Needed: 2,500 a year of the part that closes the rear of a fan-cooled motor to IP65 and carries its rear bearing. z runs rearward from the frame's end; x is right and y up, seen from behind.

- Frame: bore 190, M8 threads at (±58, ±97), 5 mm dowel at (97, 54), 185 x 2 O-ring.
- Bearing sleeve: 88 outside, pressed in with 0.08 of interference, z 12 to 35; 750 N radial.
- Wave spring behind the bearing: 69 x 79, presses rearward on the floor at z 35 with 250 N.
- Shaft: 22 across where it passes through the wall to the encoder.
- Winding: to z 24, radii 65 to 84.
- Encoder: seat at z 41, M3 screws at x ±31.
- Encoder cover: seat at z 62, bore 95, four M4 on a 118 circle, on the diagonals.
- Terminal box: seat at y 100, M5 screws at x ±31, z 35 and 53. Cable ways: 18 at x 17, z 42; 12 at x 0, z 48.5.
- Hood: inside faces 110 from the axis to z 26, closing to 106 at z 69, M4 screws through its sides at y ±64, z 7. Cooling air passes forward inside it.

One aluminium casting can join all these seats and pass heat to the air. A356 in a gravity die suits 2,500 a year and gives sound metal for threads.

A barrel 192 across leaves 14 mm to the hood's flats for air, 12 near its rear end; the 200 ring between the ears leaves 10. Its wall is about 6.5. Inside, a deep channel around the 104 hub clears the winding and lets the leads turn up to the box pad. A 6 mm wall separates bearing and encoder.

Eight ears, 14 thick, reach out to 109.7. They take the frame's and hood's screws, and air flows between them. As cast they are 15.5 thick but are fed through a ring of about 10.5, so the die needs chills under them. The pad's side edges, where the M5 threads lie, are heavier still, about 19 thick on the 6.5 wall, and need chills too.

Walls have 1.5° of draft or more. Spigot, sleeve seat, encoder seats and pad carry at least 1 mm of stock and are machined.

The model, in CadQuery:

```python
"""Rear shield."""

import math
import cadquery as cq

PITCH = {3: 0.5, 4: 0.7, 5: 0.8, 6: 1.0, 8: 1.25, 16: 2.0}
CLEAR = {3: 3.4, 4: 4.5, 5: 5.5, 6: 6.6, 8: 9.0}
LEAD_IN = 0.5
CAST_STOCK = 1.5
DIE_DRAFT = 2
SQUARE = 220
HALF = SQUARE / 2
FRAME_AT, FRAME_LEN = 18, 206
FRAME_BORE, FRAME_OD = 190, 200  # the bore is that of both registers, and the stator's outside
RAIL_IN = 46
RAIL_OUT = 70
TIE_X = 58
TIE_Y = 97
TIE_SPOTS = [(i * TIE_X, j * TIE_Y) for i in (-1, 1) for j in (-1, 1)]
DOWEL_D = 5
DOWEL_SPOT = (97, 54)
DOWEL_HOLE = 6
SIDE_SCREW_UP = 64
SIDE_THREAD = 10
SPIGOT_D, SPIGOT_LEN, SPIGOT_BORE = FRAME_BORE - 0.02, 6, 178  # a transition fit, H7/j6, which the screws draw home
RING_GROOVE_D = 186.9
RING_GROOVE_W = 2.65
RING_GROOVE_AT = 1.5
REAR_BEARING, REAR_BEARING_AT = (40, 80, 18), 238
LINER_D = 88
WAVE_GAP = 3
SHIELD_AT = FRAME_AT + FRAME_LEN
EAR_T, EAR_HALF, EAR_SEAT, EAR_SPOT_D = 14, 109.7, 13, 15
BARREL_D, BARREL_LEN, SHIELD_WALL = 192, 61, 6
HUB_D, HUB_FACE, HUB_HOLE_D = 104, 12, 30
HUB_FLOOR = REAR_BEARING_AT + REAR_BEARING[2] + WAVE_GAP - SHIELD_AT
ENCODER_FLOOR, ENCODER_FLOOR_D, CUP_D = HUB_FLOOR + SHIELD_WALL, 80, 92
COVER_SEAT, COVER_SEAT_D, COVER_BORE, COVER_BORE_LEN = 62, 132, 95, 5
COVER_CIRCLE, COVER_THREAD, COVER_BOSS_D, COVER_BOSS_H = 118, 9, 13, 9
PAD_UP, PAD_W = 100, 84
NECK_AT, NECK_SCREW_X, NECK_SCREW_Y, NECK_THREAD = 268, 31, 9, 11.5
POWER_WAY, POWER_WAY_D = (-17, 266), 18  # to the left seen from behind, and distance behind the motor's front face, which lies at z = -SHIELD_AT
SIGNAL_WAY, SIGNAL_WAY_D = (0, 272.5), 12  # the plugs of the encoder's lead pass through it
WING_CIRCLE = 62
HOOD_SCREW_AT = 231  # far enough from the hood's rim to pierce its hole


def polar(radius, degrees):
    return radius * math.cos(math.radians(degrees)), radius * math.sin(math.radians(degrees))


def lean(height, degrees):
    return height * math.tan(math.radians(degrees))


def four(diameter):
    """Four places on the diagonals of a bolt circle."""
    return [polar(diameter / 2, 45 + 90 * k) for k in range(4)]


def corners(x, y, middle=(0, 0)):
    return [(middle[0] + i * x, middle[1] + j * y) for i in (-1, 1) for j in (-1, 1)]


def turned(points):
    """A round piece, through corners (radius, z), or (radius, z, rounding) where one is rounded."""
    face = cq.Face.makeFromWires(cq.Wire.makePolygon([cq.Vector(p[0], 0, p[1]) for p in points], close=True))
    for x, z, radius in (p for p in points if len(p) == 3):
        spot = cq.Vector(x, 0, z)
        corner = min(face.Vertices(), key=lambda v: (v.Center() - spot).Length)
        face = face.fillet2D(radius, [corner])
    return cq.Workplane("XZ").newObject([face]).revolve()


def drill_depth(size, depth):
    return depth + 2.5 * PITCH[size]


def blind_hole(diameter, depth, core=None, core_depth=None):
    """A hole down from Z = 0 that ends in the point of a 140 degree drill."""
    r, deep = (core or diameter) / 2, core_depth or depth
    step = [(diameter / 2, -depth), (r, -depth)] if core else []
    return turned([(0, 0), (diameter / 2, 0), *step, (r, -deep), (0, -deep - lean(r, 20))]).val()


def tap_drill(size):
    return round(size - PITCH[size], 1)


def tapped(size, depth):
    return blind_hole(size, depth, tap_drill(size), drill_depth(size, depth))


def facing(point, way):
    return cq.Location(cq.Plane(origin=point, normal=way))


def rounded(width, height, radius):
    return cq.Sketch().rect(width, height).vertices().fillet(radius)


def shield_casting():
    """The rear shield as it leaves the gravity die, which parts at Z = -CAST_STOCK."""
    parting, front, web = -CAST_STOCK, -SPIGOT_LEN - CAST_STOCK, BARREL_LEN - SHIELD_WALL
    ring, barrel, hub, seat, lip = FRAME_OD / 2, BARREL_D / 2, HUB_D / 2, COVER_SEAT + CAST_STOCK, SPIGOT_D / 2 + CAST_STOCK
    hub_face, hub_bore, hole = HUB_FACE - CAST_STOCK, LINER_D / 2 - CAST_STOCK, HUB_HOLE_D / 2 - CAST_STOCK
    boss = (
        cq.Workplane("XY", origin=(COVER_CIRCLE / 2 - 2, 0, web + 1))
        .slot2D(COVER_BOSS_D + 4, COVER_BOSS_D)
        .extrude(-COVER_BOSS_H - 1, taper=DIE_DRAFT)
    )
    channel = turned([(0, front), (SPIGOT_BORE / 2 + 1, front), (SPIGOT_BORE / 2 + 1 - lean(web - front, 1.5), web, 4),
                      (hub + lean(web - hub_face, DIE_DRAFT), web, 4), (hub, hub_face), (0, hub_face)])
    for k in range(4):
        channel = channel.cut(boss.rotate((0, 0, 0), (0, 0, 1), 45 + 90 * k))

    casting = turned([(0, front), (lip, front), (lip + 0.3, parting, 1.5), (ring + lean(EAR_T - parting, DIE_DRAFT), parting), (ring, EAR_T, 1.5), (barrel, EAR_T, 2),
                      (barrel - lean(BARREL_LEN - EAR_T, 1.5), BARREL_LEN, 8), (COVER_SEAT_D / 2 + 1, BARREL_LEN), (COVER_SEAT_D / 2, seat), (0, seat)])
    # two ears on each side
    ear_len = HALF - RAIL_OUT
    ears = (
        cq.Workplane("XY", origin=(0, HALF + 2 * CAST_STOCK - ear_len / 2, parting))
        .pushPoints([(-(RAIL_IN + RAIL_OUT) / 2, 0), ((RAIL_IN + RAIL_OUT) / 2, 0)])
        .placeSketch(rounded(RAIL_OUT - RAIL_IN, ear_len, 3))
        .extrude(EAR_T - parting, taper=DIE_DRAFT)
    )
    for k in range(4):
        casting = casting.union(ears.rotate((0, 0, 0), (0, 0, 1), 90 * k))
    # the terminal box's pad
    pad = (
        cq.Workplane("XY", origin=(0, PAD_UP + 2 * CAST_STOCK - 25 / 2, parting))
        .placeSketch(rounded(PAD_W + 2, 25, 3))
        .extrude(BARREL_LEN - parting, taper=1.5)
    )
    cup = turned([(0, hub_face), (hub_bore, hub_face), (hub_bore - 1, HUB_FLOOR - CAST_STOCK, 3), (hole - 0.5, HUB_FLOOR - CAST_STOCK), (hole, ENCODER_FLOOR + 1),
                  (CUP_D / 2 - 0.8, ENCODER_FLOOR + 1, 3), (CUP_D / 2, seat), (0, seat)])
    return casting.union(pad).cut(channel).cut(cup)


far, groove = SQUARE, -RING_GROOVE_AT
shield = shield_casting()
# turned from the front: face, spigot, hub and the liner's seat
shield = shield.cut(turned([
    (0, -20), (far, -20), (far, 0), (SPIGOT_D / 2, 0), (SPIGOT_D / 2, LEAD_IN - SPIGOT_LEN), (SPIGOT_D / 2 - LEAD_IN, -SPIGOT_LEN), (HUB_D / 2 + 5, -SPIGOT_LEN),
    (HUB_D / 2 + 5, HUB_FACE), (LINER_D / 2 + LEAD_IN, HUB_FACE), (LINER_D / 2, HUB_FACE + LEAD_IN), (LINER_D / 2, HUB_FLOOR), (HUB_HOLE_D / 2, HUB_FLOOR),
    (HUB_HOLE_D / 2, BARREL_LEN), (0, BARREL_LEN)]))
shield = shield.cut(
    cq.Workplane("XY", origin=(0, 0, groove)).circle(FRAME_OD / 2).circle(RING_GROOVE_D / 2).extrude(-RING_GROOVE_W)
)
# turned from the rear: the seats of the encoder and its cover
shield = shield.cut(turned([
    (0, ENCODER_FLOOR), (ENCODER_FLOOR_D / 2, ENCODER_FLOOR), (ENCODER_FLOOR_D / 2, COVER_SEAT - COVER_BORE_LEN), (COVER_BORE / 2, COVER_SEAT - COVER_BORE_LEN),
    (COVER_BORE / 2, COVER_SEAT - LEAD_IN), (COVER_BORE / 2 + LEAD_IN, COVER_SEAT), (far, COVER_SEAT), (far, COVER_SEAT + 5), (0, COVER_SEAT + 5)]))
# milled: the ears' ends and the pad
shield = shield.intersect(cq.Workplane("XY").box(2 * EAR_HALF, 2 * EAR_HALF, far))
shield = shield.cut(
    cq.Workplane("XY", origin=(0, PAD_UP, 0)).box(2 * RAIL_IN - 2, 20, far, centered=(True, False, True))
)
shield = (
    shield.copyWorkplane(cq.Workplane("XY", origin=(0, 0, EAR_T)))
    .pushPoints(TIE_SPOTS)
    .cboreHole(CLEAR[8], EAR_SPOT_D, EAR_T - EAR_SEAT)
)
shield = shield.cut(blind_hole(DOWEL_D + 0.1, DOWEL_HOLE + 1).moved(facing((*DOWEL_SPOT, 0), (0, 0, -1))))
for x, y in four(COVER_CIRCLE):
    shield = shield.cut(tapped(4, COVER_THREAD).moved(cq.Location(cq.Vector(x, y, COVER_SEAT))))
shield = (
    shield.copyWorkplane(cq.Workplane("XY", origin=(0, 0, ENCODER_FLOOR)))
    .pushPoints([(-WING_CIRCLE / 2, 0), (WING_CIRCLE / 2, 0)])
    .hole(3, SHIELD_WALL)
)
for x, y in corners(EAR_HALF, SIDE_SCREW_UP):
    shield = shield.cut(tapped(4, SIDE_THREAD).moved(facing((x, y, HOOD_SCREW_AT - SHIELD_AT), (x, 0, 0))))
for x, z in corners(NECK_SCREW_X, NECK_SCREW_Y, (0, NECK_AT - SHIELD_AT)):
    shield = shield.cut(tapped(5, NECK_THREAD).moved(facing((x, PAD_UP, z), (0, 1, 0))))
for (x, at), diameter, depth in ((POWER_WAY, POWER_WAY_D, 20), (SIGNAL_WAY, SIGNAL_WAY_D, PAD_UP - CUP_D / 2 + 4)):
    shield = shield.cut(
        cq.Workplane("XZ", origin=(-x, PAD_UP, at - SHIELD_AT)).circle(diameter / 2).extrude(depth)
    )

result = shield
```
